Two undriven wheels of a toy car share one axle, which turns in the plastic chassis. Positions are from the car's centre plane, in mm.

- The chassis carries the axle on each side in two ribs, at 8.0 to 9.1 and 11.3 to 12.4, with slots 1.4 wide. The axle is passed in from one side, through all of them.
- Wheels: inner faces at ±17.6, treads touching the floor at ±19.8. Their hubs have a blind hole whose floor is at ±21; the bore will be made to suit the axle.
- A child pushes the wheels on by hand, with no more than 45 N, and they must not slip off in play.
- A leaning hand loads each wheel with 3.65 N.
- The axle must roll freely on a few millinewtons of push.
- 300,000 a year.

The axle passes through the slots from one side, so it keeps one running diameter between its tips. It needs no collar or head, as the wheels keep it from sliding out lengthwise.

Wire of 1.2 mm runs with 0.2 mm of play. From the outer rib's middle the load has a lever of 7.9 mm: 3.65 N x 7.9 mm / 0.17 mm³ = 170 MPa, well within C45. Wire of 1.0 mm would reach about 295, which leaves much less for a harder lean.

The axle is 42 mm long, to meet both hub floors. Each end is reduced to a tip 1.0 across and 2.2 long, with a short cone behind it and a 0.15 mm chamfer. The hub slides over the full wire, which steers it straight, and grips only the tip. Rotary swaging thins the wire to form the tips without chips; a knurl then gives them bite, and plating protects the steel.

The model, in build123d:

```python
"""Front axle."""

from build123d import *

ROD = 1.2  # diameter of the wire
ROD_CHAMFER = 0.15
TIP_D, TIP_L, TIP_CONE = 1, 2.2, 0.2
FRONT_AXLE_L = 42


def outline(plane, *corners):
    """A polygon on a plane; a corner with a third number is rounded to that radius."""
    with BuildSketch() as sketch:
        points = [c[:2] for c in corners]
        left_turning = sum(a[0] * b[1] - a[1] * b[0] for a, b in zip(points, points[1:] + points[:1])) > 0
        Polygon(*(points if left_turning else points[::-1]), align=None)
        for corner in corners:
            if len(corner) == 3:
                fillet(sketch.vertices().sort_by_distance((*corner[:2], 0))[0], corner[2])
    return plane * sketch.sketch


def axle_profile(length, *middle):
    """Points (r, z) of an axle from end to end: a tip on each, and these points between."""
    end, tip = length / 2, TIP_D / 2
    upper = [(ROD / 2, end - TIP_L - TIP_CONE), (tip, end - TIP_L), (tip, end - ROD_CHAMFER), (tip - ROD_CHAMFER, end), (0, end)]
    return [*[(r, -z) for r, z in reversed(upper)], *middle, *upper]


with BuildPart() as axle:
    revolve(outline(Plane.XZ, *axle_profile(FRONT_AXLE_L)), Axis.Z)

result = axle.part
```
